This is the outer half of a folding rotor arm. Measure from its inner end. A fold socket with a 40.3 mm bore holds the first 64 mm, and a motor mount with the same bore holds the tube from 482 mm to its end at 550 mm. Both are bonded to the tube with epoxy and riveted from the sides with 4 mm rivets, at 28, 45, 504 and 528 mm. The rotors' axis is at 516 mm, and their thrust reaches 416 N upwards.

Two motor controllers sit on the tube, one above and one below, from 354 to 462 mm. Power and signal leads run inside the tube and must come out to each of them at 386 mm, through an opening of at least 21 mm, since each controller's plug, 14 × 18 mm with 3 mm corners, stands in it. It works outdoors, and weight at the arm's end hurts. Quantity: 360 a year.

Bending decides the wall. At the mouth of the fold socket the moment is 416 N × 0.452 m = 188 N m. A 40 mm tube with a 2 mm wall has a section modulus of 2,161 mm³, so the stress is 87 MPa. Drawn 7075-T6 takes that with plenty in hand, and the tube stays under 0.4 kg.

The leads leave through two 22 mm holes, top and bottom, at 386 mm. They cut the most stressed part of the wall, but only 130 mm from the rotor, where the moment is 54 N m. The two remaining sides see about 68 MPa before the hole's own stress peak. The rivet holes, 4.1 mm, lie on the sides, near the neutral axis for thrust.

The tube is sawn to 550 mm, drilled in a jig so that all holes line up, deburred, and anodised. Sharp rims on the two 22 mm holes could cut the leads' insulation as they are pulled out, and deburring alone takes off little more than the burr. Both rims of each hole are therefore rounded to 0.5 mm, the inner one through the hole, before the tube is anodised.

The part in build123d (millimetres):

```python
"""Outer tube."""

from collections import namedtuple
from build123d import *

ROTOR_R = 1050
FOLD_R = 505
TUBE_D, TUBE_WALL = 40, 2
RIVET_HOLE = 4.1
OUTER_STOP = 29
OUTER_RIVETS = (57, 74)
MOUNT_HALF = 34
MOUNT_RIVETS = (-12, 12)
TUBE_PORT_X, TUBE_PORT_D, TUBE_PORT_ROUND = -130, 22, 0.5  # the leads are pulled out over the ports' rims
Drilled = namedtuple("Drilled", "at along d depth tap tap_depth ream sink", defaults=(0, 0, 0, 0))


def drill(holes):
    """Cuts drilled, tapped and reamed holes, with the drill's point, into the part being built."""
    cutters = []
    for hole in holes:
        mouth, length = (hole.tap, hole.tap_depth) if hole.tap else (hole.ream, hole.depth)
        side = [(mouth, 0), (mouth, length), (hole.d, length)] if mouth else [(hole.d, 0)]
        if hole.sink:
            side[:1] = [(hole.sink, 0), (side[0][0], (hole.sink - side[0][0]) / 2)]
        section = half_section(list(dict.fromkeys([(0, 0), *side, (hole.d, hole.depth), (0, hole.depth + 0.3 * hole.d)])))
        cutters.append(Plane(hole.at, z_dir=hole.along) * revolve(section, Axis.Z, mode=Mode.PRIVATE))
    add(cutters, mode=Mode.SUBTRACT)


def half_section(points, axis=Axis.Z):
    """The face that is revolved, from (diameter, station) points; a third value is the radius of an arc that ends there."""
    with BuildSketch(Plane.XZ if axis == Axis.Z else Plane.YX) as section:
        with BuildLine():
            for a, b in zip(points, points[1:] + points[:1]):
                if len(b) == 3:
                    RadiusArc((a[0] / 2, a[1]), (b[0] / 2, b[1]), b[2])
                else:
                    Line((a[0] / 2, a[1]), (b[0] / 2, b[1]))
        make_face()
    return section.sketch


def cross_rivets(stations, radius, depth):
    """Rivet holes in both sides of a piece that lies along x."""
    return [Drilled((x, side * radius, 0), (0, -side, 0), RIVET_HOLE, depth) for x in stations for side in (1, -1)]


OUTER_TUBE_R = FOLD_R + OUTER_STOP
OUTER_TUBE_L = ROTOR_R + MOUNT_HALF - OUTER_TUBE_R
OUTER_TUBE_HOLES = cross_rivets([x - OUTER_STOP for x in OUTER_RIVETS] + [ROTOR_R + x - OUTER_TUBE_R for x in MOUNT_RIVETS], TUBE_D / 2, 4)
OUTER_TUBE_HOLES += [Drilled((ROTOR_R + TUBE_PORT_X - OUTER_TUBE_R, 0, side * TUBE_D / 2), (0, 0, -side), TUBE_PORT_D, 7) for side in (1, -1)]
diameter = TUBE_D
wall = TUBE_WALL
length = OUTER_TUBE_L
holes = OUTER_TUBE_HOLES

with BuildPart() as tube:
    with BuildSketch(Plane.YZ):
        Circle(diameter / 2)
        Circle(diameter / 2 - wall, mode=Mode.SUBTRACT)
    extrude(amount=length)
    drill(holes)
    port_rims = tube.edges().filter_by(GeomType.LINE, reverse=True).filter_by(lambda e: abs(e.center().Z) > diameter / 4)
    fillet(port_rims, TUBE_PORT_ROUND)  # outside and inside

result = tube.part
```
